Two belt idlers press the drive belts of an X-ray gantry's arc into mesh. Each stands off its mounting plate on one of these posts.

Requirements, measured from the plate's face:
- Plate: 15 mm thick, with a recess 25 mm across and 8.5 mm deep, and an 18 mm hole for an M16 x 40 screw from behind.
- The idler's M12 stud, 18 mm long, enters at 74 mm. Its fixed shoulder is 22 mm across; its turning flange, 68 mm across, starts 0.6 mm further out.
- The belts pull sideways at 93 mm with up to 3.3 kN, and the load comes and goes.
- The post must not tilt or work loose, or the belts lose mesh.
- Room round the axis: 37 mm to the moving arc, 40 mm to the next bracket.
- 400 a year.

The belts' pull makes 3,300 x 0.093 = 310 N m at the plate, and it comes and goes. A seat that opened under it would soon loosen the screw, so the seat has to stay shut.

I turn the post from C45 bar, 50 mm across. The M16 screw clamps with about 70 kN; on a ring seat of 49 mm outside and 25 mm inside it opens only at 70 x 7.7 = 540 N m. At that diameter the post bends just 0.014 mm at the belts.

A spigot of 24.96 mm, 8 mm long, centres it in the recess. At the other end a 24 mm boss stands 2 mm proud, so the idler's turning flange clears the post's body by 2.6 mm. The M16 and M12 threads come from opposite ends and leave 16 mm of solid steel between their holes.

The model, in build123d:

```python
"""Belt idler post."""

import math
from dataclasses import dataclass
from build123d import *

DOWN = (0, 0, -1)
NEAR = (0, -1, 0)
CUT = Mode.SUBTRACT
PITCH = {3: 0.5, 4: 0.7, 5: 0.8, 6: 1, 8: 1.25, 10: 1.5, 12: 1.75, 16: 2, 20: 2.5}
CAP = "ISO4762"


@dataclass
class Screws:
    """A set of like screws. Each place lies under a head, with z along the way the screw comes out."""

    kind: str
    d: int
    length: int
    places: list

    @property
    def name(self):
        return f"{self.kind} M{self.d}x{self.length}"


def facing(point, way, along=None):
    return Location(Plane(origin=point, z_dir=way, x_dir=along or ((0, 1, 0) if abs(way[0]) > 0.9 else Vector(0, 1, 0).cross(Vector(way)) if abs(way[1]) < 0.9 else (1, 0, 0))))


def spots(way, points):
    return [facing(p, way) for p in points]


def polar(r, angle):
    return r * math.cos(math.radians(angle)), r * math.sin(math.radians(angle))


def on_arc(r, angle, y=None):
    """A point at radius r about the arc's centre, in the arc's plane; the angle counts from -x toward +z."""
    u, z = polar(r, angle)
    return (-u, z) if y is None else (-u, y, z)


FLOOR = Location()
ARC_OUT = 800
ARC_FAR = 585
ROLLER_GAP = 5
BELT_T = 4.5
BELT_Y = 517
CHEEK_Y, CHEEK_T = ARC_FAR + ROLLER_GAP, 20  # near face and thickness of the cheek that carries the idlers' mounting plate
IDLER_D = 60
IDLER_ANGLE = 4.3
ARC_PLATE_Y = CHEEK_Y + CHEEK_T
ARC_PLATE_T = 15
BELT_IDLERS = spots(NEAR, [on_arc(ARC_OUT + 2 * BELT_T + IDLER_D / 2, a, ARC_PLATE_Y) for a in (-IDLER_ANGLE, IDLER_ANGLE)])
IDLER_POST_H, IDLER_POST_D, POST_SPIGOT = ARC_PLATE_Y - BELT_Y - 19, 50, (25, 8)
IDLER_POST_SCREWS = Screws(CAP, 16, 40, [p * Pos(0, 0, -ARC_PLATE_T) * Rot(180, 0, 0) for p in BELT_IDLERS])


def outline(*points):
    """A closed outline through corners (u, v) or (u, v, radius)."""
    with BuildSketch() as sketch:
        Polygon(*[p[:2] for p in points], align=None)
        for u, v, *radius in points:
            if radius:
                fillet(sketch.vertices().sort_by_distance((u, v, 0))[0], radius[0])
    return sketch.sketch


def rod(d, z0, z1, places=(FLOOR,), mode=Mode.ADD):
    """A cylinder from z0 to z1 along the z of each place."""
    with Locations(*[p * Pos(0, 0, (z0 + z1) / 2) for p in places]):
        Cylinder(d / 2, abs(z1 - z0), mode=mode)


def turned(*points, at=FLOOR, mode=Mode.ADD):
    """A body of revolution about the z of its place, through corners (radius, z)."""
    revolve(at * Plane.XZ.location * outline(*points), Axis(at), mode=mode)


def tapped(screws, through=0):
    """Threads for the screws: through a wall that ends so far under the heads, or blind."""
    pitch = PITCH[screws.d]
    rod(screws.d, -(through or screws.length + 2 * pitch), 0, screws.places, CUT)
    if not through:
        rod(round(screws.d - pitch + 0.01, 1), -screws.length - 4 * pitch, 0, screws.places, CUT)


def studs(d, length, places):
    """Threaded studs that enter at these places, such as the idler's."""
    return Screws("stud", d, length, places)


r, (spigot, long), top = IDLER_POST_D / 2, POST_SPIGOT, IDLER_POST_H
with BuildPart() as post:
    turned((0, -long), (spigot / 2 - 0.52, -long), (spigot / 2 - 0.02, 0.5 - long), (spigot / 2 - 0.02, 0), (r - 0.5, 0), (r, 0.5), (r, top - 3), (r - 1, top - 2), (12, top - 2), (12, top), (0, top))
    tapped(Screws(CAP, IDLER_POST_SCREWS.d, IDLER_POST_SCREWS.length, [facing((0, 0, -ARC_PLATE_T), DOWN)]))
    tapped(studs(12, 18, [Pos(0, 0, top)]))

result = post.part
```
